One a year is needed of the left half of a yoke that turns with an upside-down SG90 servo and carries one side of a tilting camera platform. From the pan axis at the level of the surface below, the servo's case is 12 mm wide and runs from 6 mm ahead to 16.6 mm behind, with flanges 32.2 mm long, centred 5.3 mm behind, between 18 and 20.5 mm height; a mirror-side half meets this one at the middle and must grip the servo with it. The platform's eye, 5.4 mm bore and 2.2 mm thick, has its inner face 16.8 mm to the left, 19.3 mm ahead and 40.5 mm up, and loads it with up to 0.9 N; two ribbons of 3.6 x 1.2 mm must pass down, one in front of the servo and one at its left, where it slides.

The half combines a block round the servo, a flared deck and a thin arm with a pivot pin. I print it in PA12 powder with the arm flat, so the arm bends along its layers.

The block has a 2.8 mm slot for the 2.5 mm flanges, which fixes the servo's height. The joint face stops 0.2 mm short of the middle, so two 2 mm screws can draw the halves onto the servo's sides. The screws pass above the flanges, beyond both ends of the case, with their heads sunk in the block.

The arm is 2.5 mm thick, ample for 0.9 N, and has a window cut in it. Its pin is 5 mm across, 0.4 mm smaller than the eye, and 3.1 mm long, so it comes 0.2 mm through. A low shoulder round its root keeps the eye off the arm.

Both ribbon ways are 1.6 mm deep. The front one has a 1 mm keeper; the left one flares at both ends in the wall that faces the servo. The ribbon comes from the platform ahead, and would rub on square edges of the front wall as it slides. So the front and rear walls, 4.6 mm apart, are rounded to a 1 mm radius at both ends of the way.

CAD program (FreeCAD, mm):

```python
"""Pivot half."""

import FreeCAD as App
import Part
from FreeCAD import Vector

servo_w = 12
servo_l = 22.6
shaft_in = 6
flange_l = 32.2
flange_t = 2.5
flange_z = -8.3
servo_mid = servo_l / 2 - shaft_in
fit = 0.15
boss_z = 9.7
block_w, block_front, block_rear, block_z, block_top, deck_z = 20, 12.3, -23, 15.5, 22.7, 26
tilt_y, tilt_z, arm_t, arm_r, arm_front, arm_knee, arm_heel = 19.3, 40.5, 2.5, 5, 13.3, (4.5, 44.3), 27
pivot_arm_x = -13.6
pivot_d = 5
arm_window = [(8.5, 27.5), (8.5, 36.5), (4, 36.5), (-7.5, 29), (-7.5, 27.5)]
yoke_screws, yoke_screw_x = [(9.6, 23), (-20.3, 23)], -6.8
rib_ys, yoke_split = (2, -12.5), 0.4  # the screws draw the halves across this gap onto the servo
way_w, way_t = 4.6, 1.6  # the ways of the two ribbons, 3.6 x 1.2, which are laid in as the halves close
pan_way_y, pan_way_ramp, keeper_t = 11.8, 2.4, 1  # down the front of the block, behind a keeper, clear of the platform's swing
tilt_way_y = 0  # down the left side of the pan servo
way_round = 1  # at the ends of its front and rear walls, where the ribbon rubs
eye_t = 2.2


def prism(corners, way, r=0, picked=lambda c: True):
    """A polygon extruded along a vector, with its picked corners rounded if r is given."""
    solid = Part.Face(Part.makePolygon(corners + corners[:1])).extrude(way)
    if r:
        sides = [e for e in solid.Edges
                 if (e.Vertexes[-1].Point - e.Vertexes[0].Point).cross(way).Length < 1e-6
                 and picked(e.CenterOfMass)]
        solid = solid.makeFillet(r, sides)
    return solid


def rectangle(w, h, centre):
    """The corners of a rectangle."""
    u, v = centre
    return [(u - w / 2, v - h / 2), (u + w / 2, v - h / 2), (u + w / 2, v + h / 2), (u - w / 2, v + h / 2)]


def rods(x, d, length, *centres):
    """Cylinders from the plane at x toward -x."""
    return [Part.makeCylinder(d / 2, length, Vector(x, y, z), Vector(-1, 0, 0)) for y, z in centres]


def level(z, corners):
    """Points at height z, given in x and y."""
    return [Vector(x, y, z) for x, y in corners]


def across(y, corners):
    """Points on the plane at y, given in x and z."""
    return [Vector(x, y, z) for x, z in corners]


def beside(x, corners):
    """Points on the plane at x, given in y and z."""
    return [Vector(x, y, z) for y, z in corners]


def yoke_half(side, inner):
    """One half of the block round the pan servo, its flared deck and its windowed arm. side: -1 left, 1 right."""
    outer, edge, keeper = inner + side * arm_t, side * block_w / 2, pan_way_y + way_t + keeper_t
    arm = prism(
        beside(inner, [(block_rear, deck_z - 1), (arm_front, deck_z - 1), (arm_front, tilt_z - arm_r), (tilt_y, tilt_z - arm_r), (tilt_y, tilt_z + arm_r), arm_knee, (block_rear, arm_heel)]),
        Vector(side * arm_t, 0, 0),
        1.8,
        lambda c: (abs(c.y - arm_front) < 0.01 and c.z > deck_z) or abs(c.y - arm_knee[0]) < 0.01,
    )
    arm = arm.fuse(Part.makeCylinder(arm_r, arm_t, Vector(inner, tilt_y, tilt_z), Vector(side, 0, 0))).removeSplitter()
    half = arm.cut(prism(beside(inner, arm_window), Vector(side * arm_t, 0, 0), 0.7))
    half = half.fuse(prism(across(arm_front, [(0, block_top), (edge, block_top), (outer, deck_z - 1), (inner, deck_z - 1), (inner, deck_z), (0, deck_z)]), Vector(0, block_rear - arm_front, 0)))
    half = half.fuse(prism(across(block_rear + 2.5, [(0, deck_z), (inner, deck_z), (inner, arm_heel), (0, arm_heel)]), Vector(0, -2.5, 0)))  # rear wall
    half = half.fuse(prism(
        beside(0, [(block_rear, block_z), (block_front, block_z), (block_front, block_top), (block_rear, block_top)]),
        Vector(edge, 0, 0),
        1.5,
        lambda c: c.z < block_z + 0.01,
    ))
    for y in rib_ys:
        half = half.fuse(prism(across(y + 0.6, [(edge, block_top - 2.5), (outer - side, deck_z - 1.3), (edge, deck_z - 1.3)]), Vector(0, -1.2, 0)))
    half = half.removeSplitter()
    half = half.cut(prism(level(block_z, [(outer + side, block_rear + 6), (outer - side * 4.5, block_rear - 1), (outer + side, block_rear - 1)]), Vector(0, 0, tilt_z)))  # bevelled rear corner
    # The way of the pan servo's ribbon
    half = half.fuse(prism(beside(0, [(block_front, block_z), (keeper, block_z), (keeper, block_top), (block_front, block_top)]), Vector(side * (way_w / 2 + 1.5), 0, 0))).removeSplitter()
    half = half.cut(prism(beside(0, [(pan_way_y, block_z), (pan_way_y + way_t, block_z), (pan_way_y + way_t, deck_z), (pan_way_y - pan_way_ramp, deck_z), (pan_way_y, deck_z - pan_way_ramp)]), Vector(side * way_w / 2, 0, 0)))
    # The servo's window, and the slots for its flanges
    half = half.cut(prism(level(block_z, rectangle(servo_w, servo_l + 2 * fit, (0, -servo_mid))), Vector(0, 0, deck_z - block_z), 0.6))
    half = half.cut(prism(level(boss_z - flange_z + flange_t, rectangle(servo_w + 2 * fit, flange_l + 2 * fit, (0, -servo_mid))), Vector(0, 0, -flange_t - 2 * fit), 1.2))
    half = half.cut(Part.makeBox(yoke_split, -3 * block_rear, tilt_z, Vector(-yoke_split / 2, 1.5 * block_rear, 0)))
    return half.removeSplitter()


outer = pivot_arm_x - arm_t
half = yoke_half(-1, pivot_arm_x)
shoulder = rods(outer, pivot_d + 2.4, 0.25, (tilt_y, tilt_z))[0]
pivot = rods(outer, pivot_d, eye_t + 0.9, (tilt_y, tilt_z))[0]
pivot = pivot.makeChamfer(0.4, [e for e in pivot.Edges if e.CenterOfMass.x < outer - eye_t - 0.8])
half = half.fuse(shoulder).fuse(pivot).removeSplitter()
for screw in rods(0, 2.2, 2 * block_w, *yoke_screws) + rods(yoke_screw_x, 4.2, 2 * block_w, *yoke_screws):
    half = half.cut(screw)
# The tilt servo's ribbon slides in this way, which flares at both ends
sides = [(-servo_w / 2 - way_t - wide, z) for wide, z in ((1, block_z), (0, block_z + 1), (0, deck_z - 2), (2, deck_z))]
way = prism(across(tilt_way_y + way_w, [(0, block_z), *sides, (0, deck_z)]), Vector(0, -2 * way_w, 0))
for side in (-1, 1):
    wall = rectangle(way_w, deck_z - block_z, (tilt_way_y + side * way_w, (block_z + deck_z) / 2))
    way = way.cut(prism(beside(0, wall), Vector(-block_w, 0, 0), way_round))  # spares the front and rear walls, with round ends
half = half.cut(way)

result = half.removeSplitter()
Part.show(result)
```
